A crawler robot's cross tube passes through two side plates. This piece fixes the tube to one plate, on its outer face.

- Tube: 40 mm, ground and zinc plated, with an upright 12.3 mm cross hole 15 mm outboard of the plate.
- Plate: 8 mm thick. Around its 40.6 mm tube hole are four 9 mm screw holes, 13 mm before and behind the tube's axis and 28 mm above and below it. They are reached from the plate's inner side.
- A loose 45 mm sleeve on the tube bears on our outer face and is cut to suit. The next clamp starts 125 mm from the plate.

When the safety rope arrests a fall, it twists the tube with 2,150 N m. Count on half of that here; the drive module clamped on the tube beside us and the opposite plate take the rest. The piece must grip the tube first and be screwed to the plate afterwards, without strain. It works in salt spray. We need 120 a year.

The tube must not turn under 1,080 N m, and friction alone is a poor guarantee of that. So the piece does two things: it clamps, and it holds a cross bolt.

It is a 30 mm thick block of 6061, milled and bored 40.1 mm to slide over the plated tube. A 4 mm slit to one side and an M8 pinch screw take out the play. An M12 bolt passes through the upper half and the tube, and threads into the lower half. It carries 1,080 N m / 40 mm = 27 kN in shear at each tube wall, or 320 MPa on its 84 mm² thread section. That is too much for a common stainless screw, so the bolt is of class 10.9.

Four M8 threads run right through the block on the plate's pattern, so the screws can come from inside. The plate's larger holes let the block settle on the tube before they are tightened. The two corners away from the slit are rounded to 20 mm. Both ends of the bore have a lead-in.

CAD program (CadQuery, mm):

```python
"""Collar, about the tube's axis at the middle of the block's thickness. x runs along the tube, y to the rear and z up; the plate lies against one end face, at x = -15 or 15."""

import cadquery as cq

TUBE_D = 40
LEAD = 0.5                          # lead-in chamfer of seats and spigots
CLEAR = {3: 3.4, 4: 4.5, 5: 5.5, 6: 6.6, 8: 9, 10: 11, 12: 13.5}
COUNTERBORE = {4: 8, 5: 10, 6: 11, 8: 14, 10: 17, 12: 20}
CLAMP_FRONT = -31
CLAMP_BACK = 38
CLAMP_BORE = TUBE_D + 0.1
SLIT = 4
PINCH_Y = 28
PINCH_SEAT = 18
BOLT_PLAY = 0.3
COLLAR_T, COLLAR_HALF, COLLAR_BOLT = 30, 38, 12
COLLAR_BOLTS = [(y, z) for y in (-13, 13) for z in (-28, 28)]

end_face = cq.Workplane("YZ", origin=(COLLAR_T / 2, 0, 0))
top_face = cq.Workplane("XY", origin=(0, 0, COLLAR_HALF))
middle = cq.Workplane("XY")

# Block with the bore for the cross tube
collar = (
    cq.Workplane("YZ")
    .moveTo((CLAMP_FRONT + CLAMP_BACK) / 2, 0)
    .rect(CLAMP_BACK - CLAMP_FRONT, 2 * COLLAR_HALF)
    .extrude(COLLAR_T / 2, both=True)
    .copyWorkplane(end_face)
    .pushPoints([(0, 0)])
    .hole(CLAMP_BORE)
    .edges("%CIRCLE")
    .chamfer(LEAD)
    .edges("|X and >Y")
    .fillet(2)
    .edges("|X and <Y")
    .fillet(20)
)

# Slit
collar = collar.cut(
    cq.Workplane("XY").box(COLLAR_T, CLAMP_BACK, SLIT, centered=(True, False, True))
)

# Upright pinch screw and cross bolt: clearance above the axis, threads below
collar = (
    collar.copyWorkplane(top_face)
    .pushPoints([(0, PINCH_Y)])
    .cboreHole(CLEAR[8], COUNTERBORE[8], COLLAR_HALF - PINCH_SEAT, COLLAR_HALF)
    .copyWorkplane(top_face)
    .pushPoints([(0, 0)])
    .hole(COLLAR_BOLT + BOLT_PLAY, COLLAR_HALF)
    .copyWorkplane(middle)
    .pushPoints([(0, PINCH_Y)])
    .hole(8)
    .copyWorkplane(middle)
    .pushPoints([(0, 0)])
    .hole(COLLAR_BOLT)
)

# Bolt holes along the tube
result = collar.copyWorkplane(end_face).pushPoints(COLLAR_BOLTS).hole(8)
```
